The rear half of an indoor robot's round outer shell. It covers a frame, which carries the loads, and holds the rear fittings.

Heights are from the floor, angles from the rear centre, positive to the robot's right.
- Meets a front half on the plane through the axis. Outer radius 254 at height 74, 250 from 84 to 795, then a 45 degree shoulder to 221, up to 834.
- It fits round inner rings with an outer radius of 246.8.
- Below it lies a separate skirt, whose flat top is at height 74.
- Emergency stop, 22 mm: 0°, height 735. Main switch, 19 mm: +11°, 230. Charging socket, 16 mm: −11°, 230.
- Four 18 mm distance probes: ±13° and ±39°, height 300.
- Two dock contacts, heights 112 and 142: M4 screws at ±12°, an 8 mm metal sleeve at +8° that must not touch the shell.
- Loudspeaker with a 71 mm opening behind 0°, height 540.
- Electronics behind height 735 need air.
- Painted; 100 a year.

It is a large, smooth cover with many holes and little load, at a volume that doesn't pay for an injection tool. I vacuum-form it from 6 mm ABS sheet, which needs one simple mould and takes paint well. With the mould's two ends, the sheet stretches to about 2.1 times its area, so the wall averages 2.9 mm, close to the 3 mm drawn; a 3 mm sheet would leave 1.4 mm. The mould is a male one, so the inside fits the rings and the uneven thickness goes to the outside. A half shell opens toward the front, so foot flare and shoulder both release.

The corners of the profile are rounded with 30, 15 and 8 mm at flare, shoulder and neck, so the sheet doesn't thin sharply there. The edge stops 0.2 mm short of the joint plane for glue, and the foot ends 0.2 mm above height 74.

All openings are cut after forming, so their places don't depend on how the sheet stretches. The round fittings get 0.2 to 0.3 mm of play, the M4 screws 0.5. The contact sleeves pass through 9 mm holes, 0.5 mm clear all round.

The loudspeaker has 37 holes of 6 mm in a pattern 66 mm across, inside its opening. Two fields of 20 such holes beside the stop button give 1,130 mm² for air.

The model, in CadQuery:

```python
"""Body rear."""

import math
import cadquery as cq

WALL = 3
BOND = 0.2  # glue line
BODY_R, FOOT_R, NECK_R = 250, 254, 221
FOOT_Z, FLARE_Z, SHOULDER_Z, COLLAR_Z = 74, 84, 795, 834
FLARE_BLEND, SHOULDER_BLEND, NECK_BLEND = 30, 15, 8
NECK_Z = SHOULDER_Z + BODY_R - NECK_R  # the shoulder slopes at 45 degrees
STOP_Z, SWITCH_Z, SWITCH_ANGLE = 735, 230, 11
STOP_HOLE, SWITCH_HOLE, SOCKET_HOLE, PROBE_HOLE = 22.3, 19.2, 16.2, 18.2
PROBE_Z, PROBE_ANGLES = 300, (141, 167, 193, 219)
CONTACT_Z = (112, 142)
CONTACT_ANGLE = 12
STUD_ANGLE = 8
STUD_HOLE = 9
SPEAKER_Z = 540
GRILLE_HOLE, GRILLE_PITCH, VENT_X, VENT_GRID = 6, 10, 85, (5, 4)
CLEAR = {3: 3.4, 4: 4.5, 5: 5.5, 6: 6.6}


def sin(degrees):
    return math.sin(math.radians(degrees))


def cos(degrees):
    return math.cos(math.radians(degrees))


def around(angle, r, z=0):
    """A point at that angle from the front, round the body's axis."""
    return cq.Vector(r * sin(angle), -r * cos(angle), z)


def facing(point, way):
    """A place whose z points that way and whose x is level."""
    return cq.Plane(origin=point, xDir=cq.Vector(0, 0, 1).cross(way), normal=way)


def on_body(angle, z, r=BODY_R):
    return facing(around(angle, r, z), around(angle, 1))


STOP_AT, SWITCH_AT, SOCKET_AT = on_body(180, STOP_Z), on_body(180 + SWITCH_ANGLE, SWITCH_Z), on_body(180 - SWITCH_ANGLE, SWITCH_Z)
PROBES = [on_body(a, PROBE_Z) for a in PROBE_ANGLES]
CONTACT_SCREWS = [on_body(180 + s * CONTACT_ANGLE, z) for z in CONTACT_Z for s in (-1, 1)]
CONTACT_STUDS = [on_body(180 + STUD_ANGLE, z) for z in CONTACT_Z]
GRILLE = [(0, SPEAKER_Z)] + [(n * GRILLE_PITCH * cos(60 * k / n), SPEAKER_Z + n * GRILLE_PITCH * sin(60 * k / n)) for n in (1, 2, 3) for k in range(6 * n)]  # x, z
VENTS = [(s * VENT_X + (i - (VENT_GRID[0] - 1) / 2) * GRILLE_PITCH, STOP_Z + (j - (VENT_GRID[1] - 1) / 2) * GRILLE_PITCH) for s in (-1, 1) for i in range(VENT_GRID[0]) for j in range(VENT_GRID[1])]
REAR_HOLES = [(STOP_AT, STOP_HOLE), (SWITCH_AT, SWITCH_HOLE), (SOCKET_AT, SOCKET_HOLE), *((p, STUD_HOLE) for p in CONTACT_STUDS), *((p, PROBE_HOLE) for p in PROBES), *((p, CLEAR[4]) for p in CONTACT_SCREWS)]


def body_form(inset=0):
    """The body as a solid, that far inside its skin; it runs on past both ends."""
    run = 20
    flare = (FOOT_R - BODY_R) / (FLARE_Z - FOOT_Z)
    lean = math.atan(flare)
    # the inset moves each corner in and a little down, along its bisector
    corners = [
        (BODY_R - inset, FLARE_Z - inset * math.tan(lean / 2)),
        (BODY_R - inset, SHOULDER_Z - inset * math.tan(math.pi / 8)),
        (NECK_R - inset, NECK_Z - inset * math.tan(math.pi / 8)),
    ]
    blends = (FLARE_BLEND + inset, SHOULDER_BLEND - inset, NECK_BLEND + inset)
    side = cq.Sketch().polygon([
        (0, FOOT_Z - run),
        (FOOT_R + flare * run - inset / math.cos(lean), FOOT_Z - run),
        *corners,
        (NECK_R - inset, COLLAR_Z + run),
        (0, COLLAR_Z + run),
        (0, FOOT_Z - run),
    ])
    for (x, z), blend in zip(corners, blends):
        side = side.reset().vertices(cq.selectors.NearestToPointSelector((x, z, 0))).fillet(blend)
    return cq.Workplane("XZ").placeSketch(side.reset()).revolve(360, (0, 0, 0), (0, 1, 0))


def body_half(way):
    """The half of the body's shell on that side of y = 0; it stands clear of the skirt and of the other half."""
    room = (
        cq.Workplane("XY")
        .box(3 * BODY_R, 2 * BODY_R, COLLAR_Z - FOOT_Z - BOND, centered=(True, True, False))
        .translate((0, way * (BODY_R + BOND), FOOT_Z + BOND))
    )
    return body_form().cut(body_form(WALL)).intersect(room)


rear = body_half(1)
for place, d in REAR_HOLES:  # switches, socket, probes and dock contacts
    rear = rear.cut(cq.Workplane(place).circle(d / 2).extrude(2 * WALL, both=True))

# speaker grille and vents
rear = rear.cut(
    cq.Workplane("XZ")
    .pushPoints(GRILLE + VENTS)
    .circle(GRILLE_HOLE / 2)
    .extrude(-2 * BODY_R)
)

result = rear
```
